A driverless pallet stacker needs a cover over its drive motor and ballast, which mechanics take off for service. Measured back from the console's rear edge, the body's side plates end at 0 mm at a height of 1,124 mm. Their edge runs back almost level, turns down through a 90 mm radius to 75 mm at a height of 1,045, and passes 101 mm at 830 and 114 mm at 520. From 344 down, a 42 mm radius leads it back to 156 mm at a height of 302; the plates are 800 mm apart outside. The skirt below ends 302 mm above the floor and reaches back to 383 mm. Two M8 threads, 148 mm each side of the middle and 369 mm up, lie in a face at 377 mm, with rubber washers 3 mm thick on it. Cables under the cover reach back to 345 mm at a height of 575, and ballast to 228 mm at a height of 970. The drive deck reaches back to 375 mm, up to a height of 440. The front edge is held down separately. The hall is dry, at 5 to 40 °C, and 150 covers are needed a year.

The cover has to close a gap with curved edges, clear what lies under it, and come off quickly. At 150 a year a closed mould doesn't pay, and welded sheet would need many seams to follow the side plates. I vacuum-form it in ABS over one open mould, and rout the edges and holes afterwards.

The wall is 3 mm on average. Forming stretches about 0.7 m² of sheet to 1.4 m², with the waste below the lower edge, so I start from 6 mm sheet. The sides spread toward the front rim, where the hood is 800 mm wide, so it draws off the mould. The rear face stands upright low down and then leans forward, staying behind the drive deck, the cables and the ballast. A recess 11 mm deep, with flanks 22 mm wide, stiffens the large rear face and still releases. It starts at a height of 478, above the deck, which the inner face clears by only 3 mm. The lower edge ends at 305 mm, 3 mm above the skirt.

Two 9 mm holes take the M8 screws. The inner face there lies at 380 mm, on the rubber washers.

CAD program (build123d, mm):

```python
"""Hood. x runs backward, with the console's rear edge at x = 1337; z = 0 is the floor, and y = 0 the middle."""

import math
from functools import cache
from itertools import accumulate
from build123d import *

SIDE_Y = 400
SKIRT_TOP = 305
REAR_X = 1720
CLEAR = {3: 3.4, 4: 4.5, 5: 5.5, 6: 6.6, 8: 9, 10: 11, 12: 13.5, 16: 17.5, 20: 22}
WAYS = {"+X": (1, 0, 0), "-X": (-1, 0, 0), "+Y": (0, 1, 0), "-Y": (0, -1, 0), "+Z": (0, 0, 1), "-Z": (0, 0, -1)}
CUT = Mode.SUBTRACT


def grid(us, vs):
    return [(u, v) for u in us for v in vs]


def both(v):
    return -v, v


def spots(way, level, points):
    """Places on the face at that level which looks that way; points give the two other coordinates."""
    k = "XYZ".index(way[1])
    return [Location(Plane((*p[:k], level, *p[k:]), (0, 1, 0) if k == 0 else (1, 0, 0), WAYS[way])) for p in points]


def drill(places, d, depth):
    with Locations(*places):
        Cylinder(d / 2, depth, align=(Align.CENTER, Align.CENTER, Align.MAX), mode=CUT)


HOOD_WALL, HOOD_X = 3, 1340
HOOD_ROWS = [
    (1454, SKIRT_TOP, 1549, SKIRT_TOP, REAR_X, SKIRT_TOP, 240, 192),
    (1453, 490, 1549, 490, REAR_X, 490, 240, 206),
    (1448, 680, 1543, 680, 1693, 680, 246, 222),
    (1438, 860, 1517, 860, 1651, 860, 258, 235),
    (1424, 1000, 1489, 1000, 1602, 1000, 270, 248),
    (1414, 1065, 1468, 1078, 1563, 1092, 277, 255),
    (1396, 1102, 1441, 1130, 1514, 1146, 280, 258),
    (1370, 1119, 1394, 1146, 1440, 1162, 280, 258),
    (HOOD_X, 1126, HOOD_X, 1150, HOOD_X, 1168, 280, 258),
]
HOOD_RUNS = [
    [k / 20 for k in range(7)],
    [0.3, 0.5, 0.7, 0.9],
    [0.9 + k / 50 for k in range(16)],
    [1.2, 1.5, 1.8, 2.1, 2.4, 2.7, 3, 3.33, 3.7, 4.1, 4.55, 5, 5.4, 5.8, 6.2, 6.6, 7, 7.35, 7.7, 8],
]
RECESS_Z, RECESS_R, RECESS_DEEP, RECESS_FLANK = 478, 40, 11, 22
HOOD_TOE = 34
HOOD_SCREWS = grid(both(148), (369,))


def blend(rows, t):
    """The cubic B-spline over rows of numbers, at row t."""
    rows = [[2 * a - b for a, b in zip(rows[0], rows[1])], *rows, [2 * a - b for a, b in zip(rows[-1], rows[-2])]]
    k = min(max(int(t), 0), len(rows) - 4)
    s = t - k
    weights = ((1 - s) ** 3, 3 * s**3 - 6 * s * s + 4, -3 * s**3 + 3 * s * s + 3 * s + 1, s**3)
    return [sum(w * v for w, v in zip(weights, column)) / 6 for column in zip(*rows[k : k + 4])]


def hood_point(u, v):
    """The hood's skin at row u: v runs from -1 in the middle over 0 at the ridge to 9 at the rim."""
    x0, z0, x1, z1, x2, z2, ridge, recess = blend(HOOD_ROWS, u)
    rim, band, crown = Vector(x0 + HOOD_TOE * max(1 - u / 0.3, 0) ** 3, 0, z0), Vector(x1, 0, z1), Vector(x2, 0, z2)
    if v >= 0:
        flank = [(1, ridge - 8), (1, ridge), (0.96, ridge + 18), (0.86, 335), (0.72, 368), (0.42, 375), (0.2, 381), (0.12, 396)]
        net = [*((band + (crown - band) * f, y) for f, y in flank), (band + (rim - band).normalized() * 12, SIDE_Y - 2 + (u / 8) ** 2), (rim, SIDE_Y)]
        return Vector(blend([(p.X, y, p.Z) for p, y in net], v))
    y = (ridge - 8) * (1 + v)
    a, b = (blend(HOOD_ROWS, u + du)[4:6] for du in (-0.01, 0.01))
    inside = RECESS_R - math.hypot(max(abs(y) - recess + RECESS_R, 0), max(RECESS_Z + RECESS_R - z2, 0))
    s = min(max(inside / RECESS_FLANK, 0), 1)
    return crown + Vector(0, y, 0) - Vector(b[1] - a[1], 0, a[0] - b[0]).normalized() * (RECESS_DEEP * s * s * (3 - 2 * s))


@cache
def hood_points(u, depth):
    *_, ridge, recess = blend(HOOD_ROWS, u)
    across = [0, 50, 95, *(recess - k for k in (80, 62, 50, 42, 35, 29, 24, 20, 16, 12, 8, 4, 0, -4))]
    half = []
    for v in [*(y / (ridge - 8) - 1 for y in across), *(k / 2 for k in range(19))]:
        normal = (hood_point(u, v + 0.002) - hood_point(u, v - 0.002)).cross(hood_point(u + 0.002, v) - hood_point(u - 0.002, v))
        p = hood_point(u, v) - normal.normalized() * depth
        half.append(Vector(HOOD_X if u == 8 else p.X, p.Y, SKIRT_TOP if u == 0 else p.Z))
    return [Vector(p.X, -p.Y, p.Z) for p in half[:0:-1]] + half


def hood_line(u, depth):
    """The curve across the hood at row u, so deep under its skin."""
    row = hood_points(3, 0)
    return Edge.make_spline(hood_points(round(u, 3), depth), parameters=[0, *accumulate((b - a).length for a, b in zip(row, row[1:]))])


def hood_section(u):
    outer, inner = hood_line(u, 0), hood_line(u, HOOD_WALL)
    return Wire([outer, Edge.make_line(outer @ 1, inner @ 1), inner, Edge.make_line(inner @ 0, outer @ 0)])


def hood_loft(section):
    skin = [face for run in HOOD_RUNS for face in Shell.make_loft([section(u) for u in run]).faces()]
    return Solid(Shell([*skin, Face(section(0)), Face(section(8))]))


@cache
def make_hood():
    with BuildPart() as part:
        add(hood_loft(hood_section))
        drill(spots("+X", REAR_X + 5, HOOD_SCREWS), CLEAR[8], 15)
    return part.part


result = make_hood()
```
